The pad under a patient's pelvis needs a stiff base. It lies in a tray recess 606 mm wide and 760 mm long, open at one end, with 13 mm corner radii at the other; a 1 mm cover wraps the base's edges. Measured from the open end, four M6 bolts come up from below at 197 and 577 mm, each 188 mm to either side of the centre line. They screw into T-nuts with barrels 7.5 mm in diameter and 8.5 mm long, set from above. Steel supports under the tray leave an open field of about 420 by 420 mm, over which 750 N may rest on an area some 300 mm across. Foam is glued on top. 200 a year, indoors.

Foam and T-nuts both need a base that takes glue and prongs, and plywood does. The thickness is 9 mm, so the 8.5 mm barrels stay inside it.

Taken as a strip 300 mm wide that spans 420 mm one way, the board sees 50.6 N m on 4,050 mm³, or about 12 MPa. Birch plywood carries several times that, and the real field is supported on all four sides.

The outline is 756 by 601 mm with 13 mm corners. With 1 mm of cover on each edge, the pad is 603 mm wide and drops into the recess with 1.5 mm free per side.

A router cuts the outline and the four 7.5 mm holes in one clamping, so the holes stay true to the edges.

The part in CadQuery (millimetres):

```python
"""Short board."""

import cadquery as cq

SIDES = (-1, 1)
TOP_L = 2000
SPLIT_X, SPLIT_GAP = -220, 6
SHORT_L = TOP_L / 2 + SPLIT_X - SPLIT_GAP / 2
BOARD_T = 9
COVER_T = 1
PAD_W = 603
PAD_R = 14
PAD_INSET = 19
PAD_BOLT_Y = 188
SHORT_BOLTS_X = (-800, -420)
T_NUT_D = 7.5

SHORT_BOLTS = [(SPLIT_X - SPLIT_GAP / 2 - x, s * PAD_BOLT_Y) for x in SHORT_BOLTS_X for s in SIDES]

board = (
    cq.Workplane("XY", origin=(COVER_T, 0, 0))
    .box(
        SHORT_L - PAD_INSET - 2 * COVER_T,
        PAD_W - 2 * COVER_T,
        BOARD_T,
        centered=(False, True, False),
    )
    .edges("|Z")
    .fillet(PAD_R - COVER_T)
)

bolt_holes = cq.Workplane("XY").pushPoints(SHORT_BOLTS).circle(T_NUT_D / 2).extrude(BOARD_T)

result = board.cut(bolt_holes)
```
